Under the top of a robot arm's plastic cover, this part holds the gripper's connections and must stay in place, still wired and piped, when the cover is lifted. With the elbow axis at (0, 0), it stands on three M4 posts 35 mm out at 8°, 85° and -85°, and below the cover's openings it carries a receptacle at (37, -21) with a 20 mm tail and four M3 screws on a 26 mm square, a 16 mm push button at (45, 21), M12 air unions at (7, 3) and (-8, -6), and M10 ones at (7, -13.5) and (-8, -22.5). The cover rests on it and is held by M3 screws at (12, -36) and (-22, -10); its ceiling is flat to about 42.5 mm from (14, 0) and forward to x = 62, where it is 38.5 mm wide each side. Plugs and air tubes are fitted by hand, and 400 are used a year.

All the fittings pass through one plane, so a flat plate does the job: 4 mm 5052 sheet, laser-cut, with the threads and countersinks added in a drilling jig.

The outline follows the flat part of the ceiling. It is an arc of 41.5 mm radius about (14, 0), run forward to x = 58 at 38 mm each side.

The thickness serves the screws. M3 threads get eight turns in 4 mm, so the receptacle and cover need no nuts. The post screws must lie flush because the cover rests on the plate; their 9.2 mm countersinks go 2.35 mm deep and leave 1.65 mm below. The unions pass through plain holes 0.3 mm over their threads and are held by lock nuts, so they can be changed without working on the plate.

The part in build123d (millimetres):

```python
"""User panel."""

import math
from collections import namedtuple
from build123d import *

UP = (Align.CENTER, Align.CENTER, Align.MIN)
PITCH = {2.5: 0.45, 3: 0.5, 4: 0.7, 5: 0.8, 6: 1, 8: 1.25, 10: 1, 12: 1.5}  # M10 and M12 are fine threads
CLEAR = {2.5: 2.9, 3: 3.4, 4: 4.5, 5: 5.5, 6: 6.6, 8: 9}
DRILL_POINT = 118
BELOW = (0, 0, -1)
REAR_X = 14


def ring_of(diameter, count, start=0, at=(0, 0)):
    """Points on a bolt circle."""
    turns = [math.radians(start + 360 * k / count) for k in range(count)]
    return [(at[0] + diameter / 2 * math.cos(t), at[1] + diameter / 2 * math.sin(t)) for t in turns]


def polar(radius, angle, at=(0, 0)):
    return ring_of(2 * radius, 1, angle, at)[0]


def level(points, z):
    return [(x, y, z) for x, y in points]


def section(points):
    """Half the section of a round piece, from (radius, height) corners."""
    with BuildSketch(Plane.XZ) as half:
        Polygon(*points, align=None)
    return half.sketch


Holes = namedtuple("Holes", "name at along d depth end thread length reamed sink", defaults=("through", 0, 0, False, 0))


def tapped(name, at, along, thread, length, through=False):
    depth = length if through else length + 3 * PITCH[thread]
    return Holes(name, at, along, round(thread - PITCH[thread] + 0.01, 1), depth, "through" if through else "point", thread, length)


def drill(*rows):
    """Cuts rows of holes from the piece that is being built."""
    for row in rows:
        r = row.d / 2
        mouth = [(row.thread / 2, 0), (row.thread / 2, row.length), (r, row.length)] if row.thread else [(r, 0)]
        if row.sink:
            mouth = [(row.sink / 2, 0), (r, row.sink / 2 - r)]
        tip = r / math.tan(math.radians(DRILL_POINT / 2)) if row.end == "point" else 0
        wall = mouth[:-1] if row.thread and row.length == row.depth else mouth + [(r, row.depth)]
        tool = Solid.revolve(section([(0, 0), *wall, (0, row.depth + tip)]).face(), 360, Axis.Z)
        with Locations(*[Plane(point, z_dir=row.along).location for point in row.at]):
            add(tool, mode=Mode.SUBTRACT)


def rod(diameter, low, high, at=((0, 0),), mode=Mode.ADD):
    """Upright cylinders between two heights, added to the piece that is being built or cut from it."""
    with Locations(*level(at, low)):
        Cylinder(diameter / 2, high - low, align=UP, mode=mode)


def square(side, at=(0, 0)):
    return [(at[0] + i * side / 2, at[1] + j * side / 2) for i, j in ((1, 1), (-1, 1), (-1, -1), (1, -1))]


class Drive(namedtuple("Drive", "size flange_d flange_t circle screw body depth face_z length bore shaft face_d face_circle face_screws input_d input_circle "
                                "stator_d stack coil gap_d rotor_bore bearing_bore bearing_d tube_d tube_top face_ring lead_angle clip_z")):
    input_z = property(lambda d: d.face_z + 1 - d.length)
    stack_z = property(lambda d: d.input_z - 4 - d.stack)
    floor_z = property(lambda d: d.stack_z - 11)
    bearing_z = property(lambda d: d.floor_z - 2 - MOTOR_BEARING)
    cover_z = property(lambda d: d.bearing_z - ENCODER_COVER)
    housing_d = property(lambda d: d.body + 4)
    pocket_d = property(lambda d: d.body - 12)
    rim_circle = property(lambda d: d.body - 4)
    track_r = property(lambda d: d.bearing_bore / 2 + ENCODER_RING[0] / 2)
    head_z = property(lambda d: d.flange_t - d.screw - 0.5)
    boss_d = property(lambda d: d.tube_d + 2 * TUBE_BOSS[0])
    lead_at = property(lambda d: polar(d.pocket_d / 2 - 1, d.lead_angle))
    flange_dowel = property(lambda d: polar(d.circle / 2 + 1, 180 / FLANGE_SCREWS))
    face_dowel = property(lambda d: polar(d.face_circle / 2, 180 / d.face_screws))


ELBOW = Drive(20, 95, 8, 84, 3, 74, 25.5, 19, 51.5, 21, 26, 62, 46, 8, 34, 27.5, 70, 10, 5, 51, 40, 40, 52, 20, 29, 54, 65, 43)
FLANGE_SCREWS = 12
MOTOR_BEARING = 7
ENCODER_RING = (3.5, 5)
ENCODER_COVER = 13.5
TUBE_BOSS = (3, 8)
USER = dict(flange=34, screws=26, shell=24, length=13, tail=20, pins=19)
Union = namedtuple("Union", "thread flats body long grip")  # a bulkhead union, push-in at both ends. long: between its release rings; grip: how far a tube goes in
UNION = {4: Union(10, 13, 9.8, 29, 13), 6: Union(12, 15, 11.8, 31, 15)}  # M10 x 1 and M12 x 1
USER_PANEL_T = 4
USER_PANEL_R = 41.5
USER_PANEL_FRONT = (58, 38)
POSTS = [polar(ELBOW.rim_circle / 2, a) for a in (8, 85, -85)]
TOP_SOCKET_AT = (37, -21)
BUTTON_AT = (45, 21)
BUTTON_HOLE = 16
TOP_AIR_AT = {6: [(7, 3), (-8, -6)], 4: [(7, -13.5), (-8, -22.5)]}
TOP_SCREWS = [(12, -36), (-22, -10)]  # hold the cover on the user panel


def union_holes(ports, thickness):
    """Cuts them through the panel that is being built."""
    for tube, points in ports.items():
        rod(UNION[tube].thread + 0.3, 0, thickness, points, Mode.SUBTRACT)


USER_PANEL_HOLES = [Holes("posts", level(POSTS, USER_PANEL_T), BELOW, CLEAR[4], USER_PANEL_T, sink=9.2),
                    tapped("connector and cover", level(square(USER["screws"], TOP_SOCKET_AT) + TOP_SCREWS, USER_PANEL_T), BELOW, 3, USER_PANEL_T, True)]
drilled = True

with BuildPart() as panel:
    with BuildSketch():
        with Locations((REAR_X, 0)):
            Circle(USER_PANEL_R)
        with Locations(((REAR_X + USER_PANEL_FRONT[0]) / 2, 0)):
            RectangleRounded(USER_PANEL_FRONT[0] - REAR_X, 2 * USER_PANEL_FRONT[1], 5)
    extrude(amount=USER_PANEL_T)
    rod(USER["tail"] + 0.5, 0, USER_PANEL_T, [TOP_SOCKET_AT], Mode.SUBTRACT)
    rod(BUTTON_HOLE + 0.2, 0, USER_PANEL_T, [BUTTON_AT], Mode.SUBTRACT)
    union_holes(TOP_AIR_AT, USER_PANEL_T)
    drill(*USER_PANEL_HOLES * drilled)

result = panel.part
```
